A work positioner stands on a welded steel pedestal. This is the piece between the pedestal and a concrete floor. Datum: the pedestal's axis, on the piece's upper face.

- Drum: 560 mm outside, 10 mm wall, stands centred on it.
- Eight upright ribs, 15 mm thick, run from the drum out to radius 475 mm, at 22.5° and every 45° from there.
- Floor: bonded M20 anchors, set by hand.
- Inside the drum: a cable post with an M6 stud 8 mm long at (−130, 16), and an M8 × 10 earth screw at (−80, −90).
- Loads: 1.5 t; 5,000 N m tilting in any direction; 7,000 N m about the axis.
- Room: 1,100 mm across.
- Indoors; 40 a year.

Tilting and twisting both end in the floor anchors, so they belong as far out as the ribs allow. Eight of them lie on a 880 mm circle, midway between the ribs, where a spanner can turn. The weight offsets most of the pull: 2 × 5,000 / (8 × 0.44) = 2.8 kN, less 1.8 kN, leaves 1 kN each. The twist adds 2 kN of shear.

The holes are 26 mm for M20, because anchors set by hand wander. At 970 mm across, the disc reaches 10 mm past the ribs for their end welds, and leaves 32 mm of steel outside each hole.

It is laser-cut from 25 mm S235, which welds readily to drum and ribs. The M6 and M8 holes are tapped blind, 11 and 14 mm deep, so nothing opens toward the floor.

The model, in build123d:

```python
"""Pedestal disc. z = 0 is its underside; the brief's datum, on the upper face, is at z = 25."""

import math
from build123d import *

PITCH = {3: 0.5, 4: 0.7, 5: 0.8, 6: 1, 8: 1.25, 10: 1.5, 12: 1.75, 16: 2, 20: 2.5}


def ring(pcd, count, first=0.0):
    """Places round a bolt circle."""
    return polar(pcd, [first + k * 360 / count for k in range(count)])


def polar(pcd, angles):
    return [(pcd / 2 * math.cos(math.radians(a)), pcd / 2 * math.sin(math.radians(a))) for a in angles]


DISC_D, DISC_T, DISC_ANCHORS = 970, 25, ring(880, 8)
PEDESTAL_TIE = (-130, 16)
PEDESTAL_EARTH = (-80, -90)
UP = (Align.CENTER, Align.CENTER, Align.MIN)
DOWN = (Align.CENTER, Align.CENTER, Align.MAX)
CUT = Mode.SUBTRACT


def lift(z):
    return Pos(0, 0, z)


def holes(face, spots, d, depth):
    with Locations(face), Locations(*spots):
        Cylinder(d / 2, depth, align=DOWN, mode=CUT)


def tapped(face, spots, m, engaged):
    """Blind threads for screws that go in by engaged."""
    holes(face, spots, m, engaged + 3 * PITCH[m])


with BuildPart() as disc:
    Cylinder(DISC_D / 2, DISC_T, align=UP)
    holes(lift(DISC_T), DISC_ANCHORS, 26, DISC_T)
    tapped(lift(DISC_T), [PEDESTAL_TIE], 6, 8)
    tapped(lift(DISC_T), [PEDESTAL_EARTH], 8, 10)

result = disc.part
```
